This wheel drives one rubber track of a small robot.

- Axial datum: the track's middle. The shaft's 9.98 mm seat takes the hub, between a shaft collar at -6.5 mm and a spacer at +6.5 mm, both 16 mm across. A 3 mm wide key, 10 mm long, stands 1.2 mm out of the seat.
- Track: 72 teeth at 10 mm pitch, T10 form, 5.3 mm wide at the root, 2.5 high and 17 long. Its pitch line lies 0.94 mm outside its inner face. A central V ridge is 3.5 mm high and narrows from 6 to 3.6 mm.
- An idler of equal size turns 205 mm away.
- Bearing housings, 36 mm across, reach to 9.5 mm on each side of the datum; plates stand at 18.5 mm.
- Torque: 1.7 N m at peak, at up to 60 rpm.
- Dry floors, some dust. 600 a year.

Track length and wheelbase fix the tooth count: 72 - 2 x 205 / 10 = 31. The pitch radius is 310 / 2π = 49.34 mm, and less 0.94 mm that makes the wheel 96.8 mm in diameter.

It is turned from aluminium 6061-T6, with the teeth milled from both sides, the keyway broached and the whole anodised blue.

The gaps are 3 mm deep, so the track's teeth have 0.5 mm beneath them. A V groove 4 mm deep takes the ridge and keeps the track central. The rim is 30 mm wide and bored to 84 mm. The web is only 13 mm thick, which lets the bearing housings reach inside the rim with 3 mm to spare. Six 24 mm windows lighten it.

At 1.7 N m the key presses with 1,700 / 5 = 340 N. On 7 mm of straight flank, 1.2 mm high, that is 40 MPa, which aluminium bears.

The part in CadQuery (millimetres):

```python
"""Drive wheel."""

import math
import cadquery as cq

WHEEL_TEETH = 31
WHEEL_R = 48.4
TRACK_X = 125.5
WHEEL_W, RIM_BORE = 30, 84
GAP_TOP, GAP_DEPTH, GAP_FLANK, GAP_R = 6.8, 3, 25, 2.1
GROOVE_DEPTH, GROOVE_TOP, GROOVE_FLOOR = 4, 6.4, 3.6
WINDOWS, WINDOW_D, WINDOW_CIRCLE = 6, 24, 56
EDGE, SMALL_EDGE = 0.5, 0.3  # lead-in chamfers
HULL_W = 204
SIDE_X = HULL_W / 2
SIDE_T = 5
BEARING_W = 7
HOUSING_H = 9
INNER_BEARING_X = SIDE_X + SIDE_T + HOUSING_H - BEARING_W
COLLAR_L = 3
HUB_L = 13
HUB_BORE = 10
HUB_X = INNER_BEARING_X + BEARING_W + COLLAR_L
KEY_W = 3
KEYWAY = 1.4


def turned(profile):
    """A round piece from the (diameter, z) corners of its half section, revolved about z."""
    return (
        cq.Workplane("XZ")
        .polyline([(d / 2, z) for d, z in profile])
        .close()
        .revolve(360, (0, 0, 0), (0, 1, 0))
    )


def tooth_gap():
    """One T10 gap, opening toward +x."""
    lean = math.tan(math.radians(GAP_FLANK))
    floor = GAP_TOP / 2 - GAP_DEPTH * lean
    return (
        cq.Workplane("XY")
        .polyline([
            (WHEEL_R - GAP_DEPTH, -floor),
            (WHEEL_R + 1, -GAP_TOP / 2 - lean),
            (WHEEL_R + 1, GAP_TOP / 2 + lean),
            (WHEEL_R - GAP_DEPTH, floor),
        ])
        .close()
        .extrude(WHEEL_W / 2, both=True)
        .edges("|Z and <X")
        .fillet(GAP_R)
    )


def wheel(hub, channel):
    """A rim on a spoked web; z = 0 is the middle of the track. hub: the web's faces; channel: widths at the top and floor of the groove round the rim."""
    d, half, root = 2 * WHEEL_R, WHEEL_W / 2, 2 * (WHEEL_R - GROOVE_DEPTH)
    top, floor = (width / 2 for width in channel)
    return (
        turned([(0, hub[0]), (RIM_BORE, hub[0]), (RIM_BORE, -half), (d, -half), (d, -top), (root, -floor),
                (root, floor), (d, top), (d, half), (RIM_BORE, half), (RIM_BORE, hub[1]), (0, hub[1])])
        .faces("<Z or >Z")
        .edges()
        .chamfer(EDGE)
        .copyWorkplane(cq.Workplane("XY", origin=(0, 0, half)))
        .polarArray(WINDOW_CIRCLE / 2, 0, 360, WINDOWS)
        .hole(WINDOW_D)
    )


DRIVE_HUB = (HUB_X - TRACK_X, HUB_X + HUB_L - TRACK_X)

gap = tooth_gap().val()
gaps = (
    cq.Workplane("XY")
    .polarArray(0, 0, 360, WHEEL_TEETH)
    .eachpoint(lambda loc: gap.moved(loc))
)
keyway = cq.Workplane("XY").box(HUB_BORE / 2 + KEYWAY, KEY_W, WHEEL_W, centered=(False, True, True))

drive = (
    wheel(DRIVE_HUB, (GROOVE_TOP, GROOVE_FLOOR))
    .pushPoints([(0, 0)])
    .hole(HUB_BORE)
    .edges(cq.selectors.RadiusNthSelector(0))
    .chamfer(SMALL_EDGE)
    .cut(gaps)
    .cut(keyway)
)

result = drive
```
